A metal battery tray is screwed to a boat's deck, which may be slightly uneven or covered in wet carpet. This part lies between the two, stops rattle and keeps the metal off the deck.

- The tray's underside is a flat of 262.6 x 173 mm; beyond it the metal curves upwards.
- At each corner of the flat, a dressed weld 1.5 mm wide runs along the long edge and reaches 1.5 mm in from the short edge, with a round inner end.
- Six 4 mm screws pass through at 0 and ±107 mm lengthwise and ±60 mm across, from the centre of the flat.
- It carries 250 N of battery, plus the clamping of the screws.
- It must stay on the tray before installation. It is fitted by hand, after painting, and may land up to 2 mm off.
- Thickness: 5 mm at most.
- Salt water and damp, for years.
- 2,000 a year.

EPDM suits a pad that stays wet, and 3 mm of it can follow a slightly uneven deck within the 5 mm allowed. I buy it as adhesive-backed sheet, so it sticks to the painted tray without a separate glue step. A steel-rule die cuts the outline and holes in one stroke.

The pad covers nearly the whole 262.6 x 173 mm flat. That spreads the battery's weight to 250 / (262.6 x 173) = 0.0055 MPa, so the rubber is hardly squeezed except near the screws.

The six holes are 8 mm across. Around a 4 mm screw that leaves 2 mm on every side, which is the error allowed in laying it by hand. The corners have a 5 mm radius, which passes about 0.25 mm clear of the corner welds when the pad is laid true.

The model, in CadQuery:

```python
"""Base pad."""

import cadquery as cq

LENGTH = 274.6
FLOOR_W = 173
SHEET = 3                 # 3.2 with the powder coat
BEND_R = 3                # inside; the brake needs one thickness in 5052-H32
HOLE_PITCH, ROW_PITCH = 107, 120
PAD_T, PAD_CORNER_R = 3, 5
PAD_HOLE_D = 8              # clears the screws when the pad is laid up to 2 off
OUTER_R = BEND_R + SHEET
FLOOR_L = LENGTH - 2 * OUTER_R  # the flat between the bends

# Self-adhesive rubber under the whole flat of the floor
result = (
    cq.Workplane("XY")
    .rect(FLOOR_L, FLOOR_W)
    .extrude(PAD_T)
    .edges("|Z")
    .fillet(PAD_CORNER_R)
    .faces(">Z")
    .workplane(origin=(0, 0, PAD_T))
    .rarray(HOLE_PITCH, ROW_PITCH, 3, 2)
    .hole(PAD_HOLE_D)
)
```
